An electronics tray in a dryer's cabinet is open at the top and needs a cover that keeps fingers off 120 V parts yet lets heat out. Measured from the front panel's face and the tray's middle, the tray is 249 mm wide and ends 403 mm back, the front bezel takes the first 12 mm, and inward flanges about 20 mm wide along both sides have M3 nuts at 112 mm either side, 50 and 370 mm back. A finned motor amplifier stands at 36 to 112 mm to the right, 190 to 320 mm back, and a 24 V supply at 12 to 112 mm to the left, 231 to 313 mm back, their tops 37 and 57 mm below the flanges; air enters by slots low in the tray's sides, and 150 covers are needed a year.

Nothing rests on this cover, so it can be a flat sheet. The tray's flanges already stiffen its long edges. I laser it from 1.52 mm 5052-H32 aluminium and leave it without bends, so 150 a year need only a cutting program.

It is 246 mm wide and runs from 12.2 to 403 mm back, which closes the tray from the bezel to the rear wall. Four 3.4 mm holes match the M3 nuts.

The heat comes from the amplifier and the supply, so the vents lie above those two: two rows of eight slots, each 70 x 4 mm, from 203 to 305 mm back. Warm air rises straight out there and draws cool air in through the low slots in the tray's sides. Together they open 16 x 277 = 4,400 mm².

The slots are long but only 4 mm wide, too narrow for a finger to reach live terminals. The 10 mm webs between them keep the sheet from flexing where it is cut most.

The model, in CadQuery:

```python
"""Controller lid."""

import cadquery as cq

GAUGE_16 = 1.52
CLEAR = {3: 3.4, 4: 4.5, 5: 5.5, 6: 6.6, 8: 9, 10: 11}

SPIGOT_W = 246
SPIGOT_L = 12
CASE_L = 400
CASE_BACK = -CASE_L - 2 * GAUGE_16
CASE_LID_SCREWS = [(x, z) for x in (-112, 112) for z in (-50, 30 - CASE_L)]

lid = (
    cq.Workplane("XY", origin=(0, SPIGOT_L + 0.2, 0))
    .box(SPIGOT_W, -CASE_BACK - (SPIGOT_L + 0.2), GAUGE_16, centered=(True, False, False))
    .faces(">Z")
    .workplane(origin=(0, 0, 0))
    .pushPoints([(x, -z) for x, z in CASE_LID_SCREWS])
    .hole(CLEAR[3])
    .faces(">Z")
    .workplane(origin=(0, 0, 0))
    .pushPoints([(x, 205 + 14 * k) for x in (-60, 60) for k in range(8)])
    .slot2D(70, 4)
    .cutThruAll()
)

result = lid
```
